This is the pressure tube of a grab's hydraulic cylinder, 280 a year, for an 80 mm piston with 220 bar above it and 150 bar below. Measured down from the tube's upper end, a steel cap with a 79.9 mm spigot, 8 mm long, is welded on at 0, the piston's seals run from 40 to 616 mm, and a rod guide enters from below and bears on the lower end face at 680 mm. Oil passes at 17 mm and at 625 mm, the first turned 65 degrees from the second; each full stroke ends with the piston pushing the guide outward with 110 kN, which a screwed nut, cut to suit the tube, passes back into it.

Drawn S355 tube welds well to the cap and needs little machining. With 95 mm outside and 80 mm inside, 220 bar gives 22 × (47.5² + 40²) / (47.5² − 40²) = 129 MPa at the bore.

The lower end has 24 mm of M95 × 2 thread. Its relief groove is 92 mm across and leaves 1,621 mm² of steel, so the 110 kN pulls there with 68 MPa.

The upper end has a 6 mm bevel, so that the weld goes deep, with the cap's spigot as its backing. Both 12 mm oil holes lie outside the seals' track, by 17 mm above and 3 mm below, so no piston seal crosses an edge or a weld in work. On their way in from below, though, the seals cross the lower hole, whose inner edge would cut them if it were left sharp: it is rounded by 0.5 mm, which still leaves 2.5 mm to their track. A slim taper at the lower mouth, 1 mm deep and 3 mm long, leads the seals in. The bore is honed right through before the cap is welded on; ground from both ends, it could keep a step midway, under the seals.

The model, in FreeCAD:

```python
"""Barrel. z = 0 is its upper end, and z runs down; sizes named _AT count from the cylinder's upper pin, 80 mm above."""

import math
import FreeCAD as App
import Part
from FreeCAD import Vector

PORT = dict(hole=12)
BORE = 80
BARREL_D = 95
BARREL_L = 680
CAP_AT = 60
CAP_T = 20
BARREL_AT, BARREL_BEVEL = CAP_AT + CAP_T, 6  # bevelled to weld through the wall, on the cap's spigot as backing
RELIEF_W = 4
RELIEF_H = 1.5
BARREL_THREAD = 24
HEAD_PORT_AT, HEAD_PORT_TURN, ROD_PORT_AT = 97, 65, 705
EDGE = 1                                    # lead-in chamfers
PORT_ROUND = 0.5                            # on the lower hole's inner edge, which the piston's seals cross on their way in


def sin(degrees):
    return math.sin(math.radians(degrees))


def cos(degrees):
    return math.cos(math.radians(degrees))


def section(*points):
    """Half the section of a round piece, from (diameter, z) corners, to revolve about Z."""
    corners = [Vector(d / 2, 0, z) for d, z in points]
    return Part.Face(Part.makePolygon(corners + corners[:1]))


relief_d = BARREL_D - 2 * RELIEF_H
relief_end = BARREL_L - BARREL_THREAD
profile = section((BORE, 0), (BARREL_D - 2 * BARREL_BEVEL, 0), (BARREL_D, BARREL_BEVEL),
                  (BARREL_D, relief_end - RELIEF_W), (relief_d, relief_end - RELIEF_W), (relief_d, relief_end), (BARREL_D, relief_end),
                  (BARREL_D, BARREL_L - RELIEF_H), (BARREL_D - 2 * RELIEF_H, BARREL_L),
                  (BORE + 2 * EDGE, BARREL_L), (BORE, BARREL_L - 3 * EDGE))
# turned, so that the seam of the model's round faces lies clear of the holes
profile.rotate(Vector(0, 0, 0), Vector(0, 0, 1), 180)
barrel = profile.revolve(Vector(0, 0, 0), Vector(0, 0, 1), 360)

for azimuth, at in ((HEAD_PORT_TURN, HEAD_PORT_AT), (0, ROD_PORT_AT)):
    barrel = barrel.cut(Part.makeCylinder(PORT["hole"] / 2, BARREL_D, Vector(0, 0, at - BARREL_AT), Vector(cos(azimuth), sin(azimuth), 0)))

lower_hole = [edge for edge in barrel.Edges if abs(edge.CenterOfMass.z - (ROD_PORT_AT - BARREL_AT)) < PORT["hole"]]
barrel = barrel.makeFillet(PORT_ROUND, [edge for edge in lower_hole
                                        if math.hypot(edge.CenterOfMass.x, edge.CenterOfMass.y) < BORE / 2 + EDGE])  # only where it meets the bore

result = barrel
Part.show(result)
```
